A self-cleaning litter box needs the lower side wall of its round chamber, 30,000 a year, which drains into a removable basin, leads cats in at the front and lets clumps out at the rear, and which meets urine, wiping and the light of a 1 W UV-C lamp in the roof. From the chamber's centre, a comb sweeps to radius 242; an upper wall of inside radius 245 joins at mid-height; side frames stand at ±222.5, with 4 mm foam on radius 113 to be squeezed by 1.2, and screw holes on radius 132 at 68° and 35° forward and 45° rearward of straight down; the basin's rim crest is 132.5 down at radius 212.8, sloping inward to 203. The entrance, 242 clear, rises 10°, the door's panel, of radius 123.5 at its lip, swings 8° inward into it, and door ribs pass outside it at radius 278; at the rear a 0.4 kg flap of inside radius 253 must rest 61° from straight down, above a bin that starts 217 behind centre and 128 down.

Urine and wiping point to PP. UV-C embrittles plain PP, so the grade must have a UV stabiliser and carbon black. Injection moulding makes the spherical wall, half chute, lip and screw bosses one piece, with slides for the features that face sideways.

The wall is 3.5 mm thick at inside radius 245, 3 mm clear of the comb. Its foot ends 130.5 below centre, between radii 207 and 211.5. Drips therefore land inside the basin's crest, and a 2 mm gap lets the basin slide out.

The ends stop at 219.7, but the six bosses reach the frames at 222.5. The foam is thus squeezed to 2.8 mm however hard the screws are driven.

The chute has a 127 mm radius, 3.5 mm clear of the door's panel as it swings in, and ends 241 out. Its outer corner lies at √(241² + 130.5²) = 274, which is 4 mm inside the door's ribs.

The rear lip is 390 wide and reaches radius 255. It overhangs the bin's front by 6 mm at the middle and gives the flap 2 mm to rest on.

CAD program (CadQuery, mm):

```python
"""Lower liner."""

import math
import cadquery as cq

FAR = 400  # beyond every piece
DRAFT = 0.6
INNER_WALL = 3  # frames
LINER_WALL = 3.5  # liners and basin
SEAM_X = 225.5
TILT = 10  # the entrance looks upward
PILOT = {2.2: 1.75, 2.9: 2.3, 3.5: 2.75}
BOSS = {2.2: 4.6, 2.9: 6, 3.5: 7.2}
CHAMBER_R = 245
FRAME_X = SEAM_X - INNER_WALL
LINER_FOOT, LINER_SCREW_R = -130.5, 132
FOAM_T = 4
FOAM_SQUEEZE = 1.2
LOWER_END = (FRAME_X - FOAM_T + FOAM_SQUEEZE, 110)
LOWER_LINER_SCREWS = (-68, -35, 45)
LIP_ANGLE = 61
LIP_R = 255
LIP_T = 2.6
LIP_HALF = 195
CHUTE_R, CHUTE_END = 127, 241


def sin(a):
    return math.sin(math.radians(a))


def cos(a):
    return math.cos(math.radians(a))


def tan(a):
    return math.tan(math.radians(a))


ENTRANCE = cq.Plane(origin=(0, 0, 0), xDir=(0, sin(TILT), cos(TILT)), normal=(0, -cos(TILT), sin(TILT)))


def polar(r, angle):
    """y and z of a point about the main axis."""
    return r * sin(angle), -r * cos(angle)


def across(points):
    """An outline in y and z, drawn along X."""
    return cq.Workplane("YZ", origin=(-FAR, 0, 0)).polyline(points).close().extrude(2 * FAR)


def both_sides(place, root, tip, d):
    """A round post along X, d across at its tip, and its twin on the left."""
    y, z = place
    high = abs(tip - root)
    way = 1 if tip > root else -1
    return [
        cq.Workplane(
            obj=cq.Solid.makeCone(
                d / 2 + high * tan(DRAFT), d / 2, high, cq.Vector(side * root, y, z), cq.Vector(side * way, 0, 0)
            )
        )
        for side in (1, -1)
    ]


def ball(r):
    return cq.Workplane(cq.Plane(origin=(0, 0, 0), xDir=(0, 0, 1), normal=(1, 0, 0))).sphere(r)


def liner_shell(end, opening):
    return (
        ball(CHAMBER_R + LINER_WALL)
        .cut(ball(CHAMBER_R))
        .intersect(cq.Workplane("XY").box(2 * end, 2 * FAR, 2 * FAR))
        .cut(cq.Workplane("YZ", origin=(-FAR, 0, 0)).circle(opening).extrude(2 * FAR))
    )


def chute(r, end):
    return cq.Workplane(ENTRANCE).workplane(offset=150).circle(r).extrude(end - 150)


def waste_port():
    """All above the lower liner's lip."""
    y, z = polar(LIP_R, LIP_ANGLE)
    return across([(0, 0), (y, z), (FAR, z), (FAR, FAR), (0, FAR)])


mid, (y, z) = CHAMBER_R + LINER_WALL / 2, polar(LIP_R, LIP_ANGLE)

# the lip over the bin, on which the flap rests
lip = (
    cq.Workplane("XY")
    .box(2 * LIP_HALF, LIP_T, FAR, centered=(True, False, False))
    .translate((0, -LIP_T, -FAR))
    .rotate((0, 0, 0), (1, 0, 0), LIP_ANGLE)
    .intersect(ball(LIP_R))
)
# for the gate
gate = cq.Workplane("XY").box(8, 2, 2.2, centered=(True, False, False)).translate((0, y - 2, z - 2.2))
height = (
    cq.Workplane("XY")
    .box(2 * FAR, 2 * FAR, -LINER_FOOT, centered=(True, True, False))
    .translate((0, 0, LINER_FOOT))
)

liner = (
    lip.union(gate)
    .union(chute(CHUTE_R + LINER_WALL, CHUTE_END))
    .cut(ball(mid))
    .union(liner_shell(*LOWER_END))
    .intersect(height)
    .cut(waste_port())
    .cut(chute(CHUTE_R, FAR))
)

places = [polar(LINER_SCREW_R, a) for a in LOWER_LINER_SCREWS]
for place in places:
    for boss in both_sides(place, 200, FRAME_X, BOSS[3.5]):
        liner = liner.union(boss.cut(ball(mid)))
for place in places:
    for hole in both_sides(place, FRAME_X, FRAME_X - 11.5, PILOT[3.5] - 0.12):
        liner = liner.cut(hole)

result = liner
```
